This door shuts an RJ45 socket against dust. A plug swings it 90° inward, and it then serves as the socket's ceiling and latch catch. Datum: the pivot axis, door shut unless stated; mm.

- Mouth: 12.0 wide, floor 8.58 below, roof 1.78 above.
- Pivots: fixed bosses of 1.85, tips 3.7 left and 4.95 right of centre.
- Closing stop: the floor's rear edge, 0.35 behind.
- Spring: coil round the left boss, outer radius 1.25; loop of inner radius 0.6, centred 5.01 below and 0.34 behind.
- Open: ceiling 1.75 below; latch slots 6.3 and 4.06 wide; catch 0.05 in front; plug body stopped 6.15 behind.
- Its swing must clear a comb 8.75 behind, whose top is 3.63 below; the contacts, which come within 8.73 of the axis in the middle 7.6; and a runner on each side, from 4.5 off centre outward, whose top begins 3.65 behind and 8.53 below.
- Housing block when open: rear face 6.95 behind, underside 1.07 above, 0.67 in the middle 6.4.
- Latch pull 50 N, which must spare the pivots.
- Plug noses reach 2.34 beyond the body and must not wedge it.
- See-through, V-0; 500,000 a year.

It must be clear, tough and V-0, so it is polycarbonate from a polished mould, with two slides for the pivot and spring pockets. Straight walls along the mould's pull would drag on the steel and scuff, so these have 0.5° of draft, which widens the 2.6 deep latch slot by 0.02 a side. The slides' pockets are under 1.2 deep and stay straight, to keep the fit of the bosses and the spring.

Two rails form the ceiling, and the recessed middle forms the latch slots. Each catch face is 1.12 x 0.85, so a 50 N pull gives 26 MPa. The pull leaves through a ledge 7.05 from the axis, 0.1 behind the housing's block. The pivot pockets are oblong by 0.15, so the ledge bears first.

A nose that pushes just under the pivot has little lever. A cove 0.35 deep in the middle makes it meet the door at a slant, and ramps 0.28 deep do this on the rails. A pad behind the cove keeps the web thick enough to fill.

Steps of 0.6 at the rails' ends meet the plug's upper corners. Two lugs under the foot stop the door when it shuts. Ramps into the pockets lead the bosses in during the snap.

The part in FreeCAD (millimetres):

```python
"""Door, shut. The origin is on the pivot axis; y runs to the rear, z up.

FLOOR, SHELF_L, CATCH_Y and the places of block, keel and pivot are measured from the jack's face (y) and underside (z).
"""

from math import cos, radians, sin, tan
import FreeCAD as App
import Part
from FreeCAD import Vector

PLUG_ROOM_H, PLUG_ROOM_L, CATCH_Y = 6.83, 6.2, 2.4  # the catch is on the open door; the room behind it allows for the pivots' play
LATCH_W, LEVER_W = 6.3, 4.06
FLOOR = 6.45
SHELF_L = 2.8
BLOCK_Y, BLOCK_Z = (8.2, 9.4), 16.1  # retention block, which takes a pull on the plug
KEEL_W, KEEL_Z = 6.4, 15.7  # its deeper middle
RAIL, RAIL_R, HUB = 1.75, 0.25, 1.65  # the rails' face lies RAIL before the pivot
CAM_DEPTH, CAM_Z = 0.28, (-2.2, -1, 0)  # a ramp in each rail keeps the plug's lever long, so that it can't wedge
PIVOT_Y, PIVOT_Z = 2.45, FLOOR + PLUG_ROOM_H + RAIL
BOSS_D = 1.85
PIVOT_PLAY = 0.2
BOSS_SNAP = 0.3
PIVOT_FLOAT = 0.15  # the pockets are oblong, so that a pull reaches the block before the bosses
BOSS_TIPS = (-3.7, 4.95)  # x, left and right
DOOR_W, DOOR_L, DOOR_TOP, CORE_X = 11.2, 8.3, HUB - PIVOT_FLOAT, 4.2
POCKET_X = -4.72
CATCH_AT, CATCH_DEPTH = CATCH_Y - PIVOT_Y, 1.4  # latch stops
STOP_AT, STOP_H = CATCH_AT + PLUG_ROOM_L, 0.6  # plug stops
WEB_T, WEB_FACE, WEB_SLOPE = 1.2, (0.5, -0.3), (-2.5, -4.4)  # the recessed middle: y at its top and its foot, z of its slope
COVE_Y, COVE_Z, COVE_R = 0.85, (-0.35, -0.85), (1.5, 3)  # a cove with two radii meets the plug's nose at a slant, so that it can't wedge
LEDGE_AT, LEDGE_H = BLOCK_Y[1] + 0.1 - PIVOT_Y, RAIL
LUG_L, LUG_H = 1.15, 0.7  # closing stops
PEG_D, PEG_L = 1.05, 0.8
GATE_Z = DOOR_TOP - 0.3  # a flat behind the right hub's top sinks the gate, so that its vestige clears the roof
FITTING_ANGLE = 20  # the door goes in ajar, so that its closing stops pass over the floor
WIRE = 0.2
COIL_R = 1.15
LEG_L = 5
LEG_LEAN = 9
LOOP_R = 0.7
RUNNER_GAP = 9
DRAFT = 0.5  # degrees, on the walls along the mould's pull, which is along y
SLOPE = sin(radians(DRAFT)) / cos(radians(DRAFT))
BEHIND = 2  # y behind the whole door, from which the mould's rear half reaches in


def across(y, width, zs, depth, x=0):
    """A block across the jack, about x, that extends from y toward its rear (its front, if depth is negative) and narrows by the draft."""
    inset = abs(depth) * SLOPE
    front, rear = (0, inset) if depth > 0 else (inset, 0)
    left, right = x - width / 2, x + width / 2
    return Part.makeWedge(
        left + front, min(y, y + depth), zs[0] + front, zs[0] + rear, left + rear,
        right - front, max(y, y + depth), zs[1] - front, zs[1] - rear, right - rear,
    )


def outline(points):
    """A polygon; a third number rounds that corner."""
    corners = [Vector(p[0], p[1], 0) for p in points]
    count = len(corners)
    spans = []
    for i, p in enumerate(points):
        corner = corners[i]
        if len(p) == 3:
            radius = p[2]
            to_last = (corners[i - 1] - corner).normalize()
            to_next = (corners[(i + 1) % count] - corner).normalize()
            inward = (to_last + to_next).normalize()
            angle = to_last.getAngle(to_next) / 2
            reach = radius / tan(angle)
            middle = corner + inward * (radius / sin(angle) - radius)
            spans.append((corner + to_last * reach, middle, corner + to_next * reach))
        else:
            spans.append((corner,))
    edges = []
    for i, span in enumerate(spans):
        if len(span) == 3:
            edges.append(Part.Arc(*span).toShape())
        edges.append(Part.LineSegment(span[-1], spans[(i + 1) % count][0]).toShape())
    return Part.Face(Part.Wire(edges))


def prism(points, x, length):
    """A prism along x, from an outline in (y, z)."""
    face = outline(points)
    face.Placement = App.Placement(Vector(x, 0, 0), App.Rotation(Vector(1, 1, 1), 120))
    return face.extrude(Vector(length, 0, 0))


def mirrored(side):
    """A whole outline from the points of its right side."""
    return side + [(-x, *rest) for x, *rest in reversed(side)]


def leg_point(along, inward=0):
    """(y, z) from the pivot of a point so far along the spring's leg, and so far behind it."""
    c, s = cos(radians(LEG_LEAN)), sin(radians(LEG_LEAN))
    return (inward - COIL_R) * c + along * s, (inward - COIL_R) * s - along * c


def latch_channel():
    """The door's recessed middle: the RJ45 latch slots, 6.3 and 4.06 wide, and the two latch stops between them."""
    face, top, foot = -RAIL - 1, DOOR_TOP + 1, -DOOR_L - 1
    stop = CATCH_DEPTH - RAIL
    cove = [(WEB_FACE[0], COVE_Z[0]), (COVE_Y, COVE_Z[1], COVE_R[0]), (COVE_Y, WEB_SLOPE[0], COVE_R[1])]
    web = [*cove, (WEB_FACE[1], WEB_SLOPE[1]), (WEB_FACE[1], foot), (face, foot)]
    lead_in = [(face, top), (stop + 0.35, top), (stop + 0.35, DOOR_TOP), (stop, DOOR_TOP - 0.4)]
    catch = (stop, (WEB_FACE[0] - stop) * SLOPE - CATCH_AT)
    channel = prism([*lead_in, catch, (WEB_FACE[0], -CATCH_AT), *web], -LATCH_W, 2 * LATCH_W)
    # Both slots have their full width at their floors, and widen toward the front
    latch_w, lever_w = LATCH_W + 2 * (COVE_Y - face) * SLOPE, LEVER_W + 2 * (WEB_FACE[0] - face) * SLOPE
    channel = channel.common(across(face, latch_w, (foot - 1, top + 1), HUB - face))
    return channel.fuse(across(face, lever_w, (-CATCH_AT - 0.2, top), WEB_FACE[0] - face))


half, pocket_r = DOOR_W / 2, COIL_R + WIRE / 2 + 0.05
cam = [(-RAIL, CAM_Z[0]), (CAM_DEPTH - RAIL, CAM_Z[1]), (-RAIL, CAM_Z[2])]
# The foot, the plug stops and the top taper toward the front
foot_z, top_z = (LEDGE_H + RAIL + STOP_H) * SLOPE - DOOR_L, DOOR_TOP - (HUB + RAIL) * SLOPE
front = [(-RAIL - STOP_H, foot_z, 0.9), (-RAIL - STOP_H, -STOP_AT - STOP_H * SLOPE), (-RAIL, -STOP_AT), *cam, (-RAIL, top_z, 0.5)]
back = [(HUB, DOOR_TOP, HUB), (HUB, -LEDGE_AT), (LEDGE_H, -LEDGE_AT), (LEDGE_H, -DOOR_L, 0.5)]
door = prism(front + back, -half, DOOR_W)
door = door.cut(latch_channel())
lip = [(LATCH_W / 2, 0.5 - RAIL), (LATCH_W / 2, -RAIL, RAIL_R), (CORE_X, -RAIL), (CORE_X, -RAIL - 1)]
door = door.cut(outline(mirrored(lip)).translated(Vector(0, 0, -STOP_AT)).extrude(Vector(0, 0, STOP_AT + HUB)))

# A pad behind the cove keeps the web thick enough to fill
door = door.fuse(across(HUB, LATCH_W, (WEB_SLOPE[1], sum(COVE_Z) / 2), LEDGE_H - HUB))
hollow = [(COVE_Y + WEB_T, WEB_SLOPE[0]), (WEB_FACE[1] + WEB_T, WEB_SLOPE[1]), (WEB_FACE[1] + WEB_T, -LEDGE_AT), (COVE_Y + WEB_T, -LEDGE_AT)]
room = prism(hollow, -LATCH_W, 2 * LATCH_W)
door = door.cut(room.common(across(BEHIND, LATCH_W + 2 * BEHIND * SLOPE, (1 - LEDGE_AT, 0), -BEHIND)))

# The retention block lies in this groove when the door is open
ledge_z = -LEDGE_AT - BEHIND * SLOPE  # of the ledge's drafted face, at BEHIND
for z, width in ((BLOCK_Z, DOOR_W + 1), (KEEL_Z, KEEL_W + 0.5)):
    door = door.cut(across(BEHIND, width, (ledge_z, PIVOT_Y - BLOCK_Y[0] + 0.5), z - PIVOT_Z - 0.1 - BEHIND))

# Left rail: the spring's pocket, whose sloping wall bears on the leg, and the peg for its loop
heel = leg_point(LEG_L, -WIRE / 2)
leg_room = [(-0.5, 0), (-pocket_r + 0.02, -0.2), heel, (heel[0], -LEDGE_AT), (2, -LEDGE_AT), (2, 2), (-0.5, 2)]
door = door.cut(Part.makeCylinder(pocket_r, half + POCKET_X, Vector(-half, 0, 0), Vector(1, 0, 0)))
door = door.cut(prism(leg_room, -half, half + POCKET_X))
door = door.fuse(Part.makeCylinder(PEG_D / 2, PEG_L, Vector(POCKET_X, *leg_point(LEG_L, LOOP_R)), Vector(-1, 0, 0)))

# Right rail: cored out under its hub, with the gate's flat on top
door = door.cut(across(BEHIND, 2, (ledge_z, -HUB - PIVOT_FLOAT), WEB_T - RAIL - BEHIND, x=CORE_X + 1))
door = door.cut(across(BEHIND, CORE_X - LATCH_W / 2, (GATE_Z, HUB), -BEHIND, x=(CORE_X + LATCH_W / 2) / 2))

# Pivot pockets, each with a ramp that leads its boss in from behind
boss_room_r = (BOSS_D + PIVOT_PLAY) / 2
side, up = Vector(0, boss_room_r, 0), Vector(0, 0, boss_room_r)
for tip, way in zip(BOSS_TIPS, (-1, 1)):
    floor, crest = tip - way * 0.12, tip + way * BOSS_SNAP
    high, low = Vector(floor, 0, 0), Vector(floor, 0, -PIVOT_FLOAT)
    slot = Part.Wire([
        Part.Arc(high + side, high + up, high - side).toShape(),
        Part.LineSegment(high - side, low - side).toShape(),
        Part.Arc(low - side, low - up, low + side).toShape(),
        Part.LineSegment(low + side, high + side).toShape(),
    ])
    pocket = Part.Face(slot).extrude(Vector(way * 1.5, 0, 0))
    ramp = [(crest, 0), (crest, 1.1), (floor, 2.2), (crest + way, 2.2), (crest + way, 0)]
    lead = outline(ramp).translated(Vector(0, 0, -BOSS_D / 2)).extrude(Vector(0, 0, BOSS_D))
    lead = lead.rotated(Vector(0, 0, 0), Vector(1, 0, 0), -FITTING_ANGLE)
    door = door.cut(pocket).cut(lead)

# Closing stops, which meet the rear edge of the mouth's floor
lug_y, lug_z = SHELF_L - PIVOT_Y, -DOOR_L - LUG_H
lug = [(lug_y, -DOOR_L + 0.5), (lug_y, lug_z + LUG_L * SLOPE), (lug_y + LUG_L, lug_z, 0.5), (lug_y + LUG_L, -DOOR_L + 0.5)]
lugs = prism(lug, -half, DOOR_W)
door = door.fuse(lugs.cut(across(0, RUNNER_GAP + 2 * BEHIND * SLOPE, (lug_z - 1, 0), BEHIND)))

# The door's sides taper toward the front
door = door.common(across(BEHIND, DOOR_W, (lug_z - 1, HUB + 1), -BEHIND - 3))

result = door.removeSplitter()
Part.show(result)
```
